In a robot's wrist, an air cylinder turns the tool through 90° by way of a crank. Design the piece on the rod's end that pushes the crank's roller. The roller is 12.7 mm thick and circles 22 mm from the pivot, from 35° below the horizontal to 55° above it. The rod moves vertically, 18 mm behind the pivot, and ends in an M8 stud 8 mm long, with its shoulder 22 mm above the roller's middle. It pushes with 754 N and pulls with 633 N. The piece runs between two cheeks 19 mm apart and has room from 6 to 36.5 mm behind the pivot. It makes millions of strokes with little lubrication. One in each robot, 200 a year.

The roller moves sideways as it circles, from 12.6 to 22 mm behind the pivot, while the rod only goes up and down. A level slot takes up that difference. It is 12.85 mm high, 0.15 mm more than the roller, and open toward the pivot, because the roller comes to 6.3 mm behind the pivot there and leaves only 0.3 mm for a wall. The roller enters from the side.

The block is 18 mm wide, which leaves 0.5 mm at each cheek, and reaches from 8 to 34.5 mm behind the pivot. The wall behind the slot is its weakest place, 5.9 mm thick. Pulling with the roller at 12.6 mm bends it to about 120 MPa, which C45 carries.

The thread for the rod enters from above, and its flat-bottomed hole stops 1.8 mm short of the slot, so the running face stays whole.

The block is milled from bar. The slot's flanks are then induction hardened to 55 HRC and ground, because the roller works the same few millimetres at every stroke.

CAD program (CadQuery, mm):

```python
"""Yoke. y = 0 is the pivot, with +y behind it; z = 0 is the slot's middle, which moves with the roller. stock: what is ground off the slot's flanks."""

import cadquery as cq

PITCH = {3: 0.5, 4: 0.7, 5: 0.8, 6: 1, 8: 1.25, 10: 1.5}  # ISO metric coarse
CYLINDER_Y = 18
ROD_STUD = 8
CRANK_R = 22
CRANK_ROLLER = (12.7, 36.6)
YOKE_W, YOKE_Y, YOKE_Z, YOKE_SLOT = 18, (8, 34.5), (-13, 22), (CRANK_R + 0.2, CRANK_ROLLER[0] + 0.15)

stock = 0

slot = (
    cq.Workplane("YZ")
    .slot2D(2 * YOKE_SLOT[0] + YOKE_SLOT[1], YOKE_SLOT[1] - 2 * stock)
    .extrude(YOKE_W / 2, both=True)
)

yoke = (
    cq.Workplane("XY", origin=(0, YOKE_Y[0], YOKE_Z[0]))
    .box(YOKE_W, YOKE_Y[1] - YOKE_Y[0], YOKE_Z[1] - YOKE_Z[0], centered=(True, False, False))
    .edges("|X and >Y and <Z")
    .fillet(5)
    .cut(slot)
)

# Tapped hole: thread to its depth, the core three pitches deeper.
thread_depth = ROD_STUD + 2
yoke = (
    yoke.faces(">Z")
    .workplane(origin=(0, CYLINDER_Y, YOKE_Z[1]))
    .cboreHole(
        round(ROD_STUD - PITCH[ROD_STUD], 1),
        ROD_STUD,
        thread_depth,
        depth=thread_depth + 3 * PITCH[ROD_STUD],
    )
)

result = yoke
```
